For transport, each of a drone's four arms folds in and snaps into a clip on the frame. The liner sits between the two: it cushions an arm that is let go, grips it on the road and gives it up to a firm one-handed pull of about 100 N. The clip is rigid, 18 mm wide, with a 44 mm bore and a 40 mm mouth at one side, both drafted by 1° from the middle toward both ends. The arm is a smooth 32 mm carbon tube that enters through the mouth and comes to lie up to 7.5° askew to the bore. Sun, dust and crop chemicals reach it. With four a machine, 8,000 are needed a year.

Grip and cushioning both call for rubber, and EPDM stands sun and weather. The liner is compression moulded in one piece and bonded into the clip, with 0.05 mm a side for the glue in the middle and, through the clip's draft, 0.2 mm at the ends.

Its bore matches the 32 mm tube, so a stowed arm rests without squeeze and the rubber takes no set over the winter. About 6 mm of wall cushions the blow.

The snap comes from the mouth. At 29 mm it is 3 mm narrower than the tube, so each lip must give 1.5 mm. I estimate about 110 N to pull the arm free, to be tested. Outside the lips the opening widens and guides the tube in.

Because the tube lies askew, the bore and mouth flare by 9° from the middle toward both ends. A straight bore would pinch the tube at its edges. The flare still leaves 4.5 mm of rubber at the ends.

CAD program (CadQuery, mm):

```python
"""Clip liner."""

from math import radians, tan
import cadquery as cq

TUBE_D = 32
GLUE_GAP = 0.1
CLIP_BORE = 44
CLIP_JAW = 4
CLIP_RIB = 6
CLIP_W = 18
LINER_MOUTH, LINER_FLARE = 29, 9  # a pull of about 110 N frees the tube; the bore flares both ways, as the tube lies askew


def jaws_room(bore, mouth, flare):
    """A bore that opens toward +x through a narrower mouth with a lead-in."""
    half, reach = CLIP_W / 2, CLIP_BORE / 2 + CLIP_JAW + CLIP_RIB + 1
    wider = half * tan(radians(flare))
    lips = [(0, mouth / 2), (0.3 * bore, mouth / 2), (reach, mouth / 2 + 10)]
    middle = [(x, sense * y) for sense in (-1, 1) for x, y in lips[::-sense]]
    end = [(x, sense * (y + wider)) for sense in (-1, 1) for x, y in lips[::-sense]]
    room = (
        cq.Workplane("XZ")
        .polyline([(0, -half), (bore / 2 + wider, -half), (bore / 2, 0), (bore / 2 + wider, half), (0, half)])
        .close()
        .revolve(360, (0, 0, 0), (0, 1, 0))
    )
    opening = (
        cq.Workplane("XY", origin=(0, 0, -half))
        .polyline(end).close()
        .workplane(offset=half)
        .polyline(middle).close()
        .workplane(offset=half)
        .polyline(end).close()
        .loft(ruled=True)
    )
    return room.union(opening)


result = (
    cq.Workplane("XY")
    .circle((CLIP_BORE - GLUE_GAP) / 2)
    .extrude(CLIP_W / 2, both=True)
    .cut(jaws_room(TUBE_D, LINER_MOUTH, LINER_FLARE))
)
```
